- Holds the two lowest lenses of a high-power microscope objective, close above the specimen.
- Datum: the upper face of a lip in the objective's barrel. The barrel's bore is 12.5 mm; the lip is 1 mm thick with an 11 mm hole.
- The next cell, 12.45 mm across, presses down 3 mm above the datum.
- Doublet: 9 mm across, its flat lower side 1 mm below the datum.
- Front lens: 3.5 mm across, its flat lower side 3.7 mm below the datum.
- Specimen: 4.6 mm below the datum.
- Both lenses are cemented in, on one axis.
- The front may be knocked by a slide and is wiped clean.
- 1,500 a year.

There is only 0.9 mm between the front lens and the specimen, so whatever holds the lens from below must be thin. I leave a lip of 0.3 mm with a 2.5 mm window, which keeps 0.6 mm free. The lens drops in from above through a 3.6 mm bore, which also limits the light passing over it.

The doublet sits on a step above, in a 9.1 mm bore. Both seats open upward, so they are cut in one chucking with the outside and share its axis.

Outside, a flange of 12.45 × 3 mm is pinched between lip and next cell. The nose is 10.9 mm to pass the lip, then tapers to 7 mm at the tip, for a better view and more room over the slide.

It is turned from brass bar and nickel plated for wiping.

The part in CadQuery (millimetres):

```python
"""High front cell. The bore over the front lens is the aperture stop.

z = 0 is the shoulder of the objective's mount, 28.5 mm above the datum.
"""

import cadquery as cq

PLAY = 0.05
EDGE = 0.3
HIGH = dict(mount_l=13.5, end=29.5, tip=32.5, tip_d=7, window=2.5)
STACK_D = 12.5
STACK_LIP_D = 11
STACK_LIP = 1
STACK_REACH = 5
LENS_CELL_L = 4
SPACER_L = 13
DOUBLET_D = 9
HIGH_SEAT = 29.5
FRONT_LENS = (3.5, 0.8, 3.6)


def half(*corners):
    """Half section of a turned piece, through corners (diameter, z)."""
    return cq.Workplane("XZ").polyline([(d / 2, z) for d, z in corners]).close()


def front_cell(seat, mount_l, end, tip, tip_d, window):
    """Its flange fills what the lens cell and spacer above it leave of the stack."""
    top, nose = STACK_REACH - mount_l - SPACER_L - LENS_CELL_L, STACK_LIP_D - 2 * PLAY
    return (
        half(
            (0, -tip),
            (tip_d, -tip),
            (nose, -end - 1),
            (nose, STACK_LIP - end),
            (STACK_D - PLAY, STACK_LIP - end),
            (STACK_D - PLAY, top),
            (0, top),
        )
        .revolve(360, (0, 0), (0, 1))
        .faces(">Z")
        .workplane(origin=(0, 0, top))
        .cboreHole(window, DOUBLET_D + 2 * PLAY, top + seat)
    )


lens_bore = (
    cq.Workplane("XY", origin=(0, 0, EDGE - HIGH["tip"]))
    .circle(FRONT_LENS[0] / 2 + PLAY)
    .extrude(HIGH["tip"])
)

result = front_cell(HIGH_SEAT, **HIGH).cut(lens_bore)
```
